This is the face with which a needle gripper lands on cloth, mat or foam. The origin is the centre of its seat on the gripper body, with z towards the goods.

- Seat: flat, 30 × 25 mm, with M3 threads at (10.5, −2.5) and (−10.5, 2.5). The countersunk screws have 5.6 mm heads, which must not touch the goods.
- Two needles, 1.98 mm thick, cross z = 0 at x = 1.8, y = 10.2 and −7.5, and run towards −x at 20° to the seat. Two more do the same, turned 180° about z.
- Their 0.2 mm tips rest at z = 3.17 and move out to z = 6.59. At rest they must be covered; out, they must stand at least 3 mm proud.
- A 10 mm screw head passes through the centre.
- It presses on the goods with up to 46 N, and may be knocked sideways with 150 N.
- No edge may snag fibres. Make 600 a year.

The tips settle the thickness. At 3.5 mm the resting points lie 0.24 mm under the face, and the extended ones stand 3.2 mm proud. At 3 mm they would show at rest.

I mill the plate from 6061-T6 and anodise it. The exits are 2.3 mm, so the plate clears the needles by 0.16 mm all round and leaves the guiding to the body. A drill that meets a flat face at 20° skids. The exits are therefore drilled from steps in a thick blank, and that waste is faced off last.

The centre hole is 11 mm, which leaves 0.85 mm of wall to the nearest exits. The screws sit between the needle lines. Their 6 mm countersinks have a 0.3 mm straight rim, which puts the heads 0.15 mm below the face. Corners are rounded to 1 mm, front edges broken by 0.3 mm and the exits' edges tumbled, so that fibres slide off.

The model, in FreeCAD:

```python
"""Contact plate."""

import math

import FreeCAD as App
import Part
from FreeCAD import Vector

EDGE = 0.3  # edge break
M3_CLEAR = 3.4
ANGLE = 20
HEAD_W, HEAD_D, HEAD_H = 30, 25, 50
PLATE_T, PLATE_R = 3.5, 1
BODY_H = HEAD_H - PLATE_T
FLANK_OUT = 2
ROD_UP = 26.5
CENTRE_HOLE = 11
PLATE_SCREWS = [(10.5, -2.5), (-10.5, 2.5)]
PLATE_SINK, PLATE_SINK_RIM = 6, 0.3  # the heads lie 0.15 under the face
NEEDLE_L = 56
NEEDLE_UP = 17.8  # from the axis of the rod that moves the needles, which lies ROD_UP from the middle of the body's foot
NEEDLE_Y = (10.2, -7.5)  # staggered, so that the two pairs pass each other
NEEDLE_EXIT = 2.3
HALF_TURN = (0, 180)


def slanted(out, up):
    """x and z, from the middle of the gripper body's foot (BODY_H under the seat), of a point given along and across the needles that run towards -x; "out" leads away from their tips."""
    a = math.radians(ANGLE)
    return out * math.cos(a) + up * math.sin(a), up * math.cos(a) - out * math.sin(a)


def along_slide(turn, out, y, up):
    """A place, from the same foot, whose z runs along the needles, away from their tips; turn is 0 for the pair that runs towards -x and 180 for the other."""
    x, z = slanted(out, up)
    turned = App.Placement(Vector(0, 0, 0), App.Rotation(Vector(0, 0, 1), turn))
    return turned * App.Placement(Vector(x, y, z), App.Rotation(Vector(0, 1, 0), 90 + ANGLE))


def needle_ways():
    """A place on the axis of each of the four needles, from the same foot, with z along the needle."""
    return [along_slide(turn, FLANK_OUT, y, ROD_UP + NEEDLE_UP) for turn in HALF_TURN for y in NEEDLE_Y]


plate = Part.makeBox(HEAD_W, HEAD_D, PLATE_T, Vector(-HEAD_W / 2, -HEAD_D / 2, 0))
corners = [e for e in plate.Edges if abs(e.CenterOfMass.z - PLATE_T / 2) < 0.01]
plate = plate.makeFillet(PLATE_R, corners)
plate = plate.cut(Part.makeCylinder(CENTRE_HOLE / 2, PLATE_T))
plate = plate.makeChamfer(EDGE, [e for e in plate.Edges if e.CenterOfMass.z > PLATE_T - 0.01])

for x, y in PLATE_SCREWS:
    sink_z = PLATE_T - PLATE_SINK_RIM
    plate = plate.cut(Part.makeCylinder(M3_CLEAR / 2, PLATE_T, Vector(x, y, 0)))
    # 90 degree countersink: as deep as its radius
    plate = plate.cut(Part.makeCone(0, PLATE_SINK / 2, PLATE_SINK / 2, Vector(x, y, sink_z - PLATE_SINK / 2)))
    plate = plate.cut(Part.makeCylinder(PLATE_SINK / 2, PLATE_SINK_RIM, Vector(x, y, sink_z)))

needle = Part.makeCylinder(NEEDLE_EXIT / 2, 2 * NEEDLE_L, Vector(0, 0, -NEEDLE_L))
seat = App.Placement(Vector(0, 0, -BODY_H), App.Rotation())
for way in needle_ways():
    plate = plate.cut(needle.transformed((seat * way).toMatrix()))

result = plate.removeSplitter()
Part.show(result)
```
